- Keeps the two halves of a robot's plastic skin level where they meet at an upright side seam.
- Both skins are 3 mm ABS, with a gap of 1 between their edges. On the skirt they curve at a radius of about 250; the torso's sides are much alike.
- The tab sits behind the seam and is fixed to one half only. The other half is later slid on along the robot's length, straight over the tab, and must come off again.
- Skins may arrive up to 2 mm out of line.
- Load: a finger pressing with 30 N beside the seam.
- Ten a robot at different heights, all alike: 1,500 a year. Each skirt seam has one tab in each half, so that neither half gives way alone. Each torso seam has three, all in the rear half, and trim glued to the outside of that half laps over the front one.
- Nothing may show outside.

At 1,500 a year, a length of bevelled ABS strip cut every 20 mm beats any shaped piece. ABS also takes the same methacrylate glue as the skins.

Seen from above, the tab is 32 long and 3 thick. From the middle of the seam, 16 mm reach back behind the half that it is glued to. A flat tab on a 250 mm curve stands off by 20² / (8 × 250) = 0.2 mm, which a gap-filling glue line takes up, so I don't curve it.

On the other side, 4 mm lie flat and support the second skin. Beyond that a lead-in falls away by 2.5 mm over 12 mm. The flat touches the curve at both its ends, so it leans outward toward the second skin by 6 in 250, which is 0.29 mm over the lead-in. With a fall of only 2 mm the tip lies 1.7 mm inside the skin's line, and a skin that arrives 2 mm too far in butts on it by nearly 0.3 mm. The fall of 2.5 mm leaves 0.5 mm at the tip and catches a skin up to 2.2 mm too far in. The skin slides off the same way.

With 30 N at the end of the flat, 4.5 mm from the edge of the glued half, the root sees 30 × 4.5 = 135 N mm on a section of 20 × 3² / 6 = 30 mm³: 4.5 MPa, little for ABS.

The part in OpenSCAD (millimetres):

```openscad
// Seam tab. Bonded with gap-filling methacrylate behind one half of a side seam; the other half slides over its lead-in and lies on it.

$fn = 96;

wall = 3;  // vacuum-formed shells

// a tab behind a side seam: bonded length, flat lap, height; its lead-in: length, depth
seam_tab = [16, 4, 20];
seam_tab_lead = [12, 2.5];

module seam_tab_section() {
    bonded = seam_tab[0];
    lap = seam_tab[1];
    lead = seam_tab_lead[0];
    deep = seam_tab_lead[1];
    polygon([
        [-bonded, 0],
        [lap, 0],
        [lap + lead, deep],
        [lap + lead, wall],
        [-bonded, wall]
    ]);
}

linear_extrude(height = seam_tab[2], center = true)
    seam_tab_section();
```
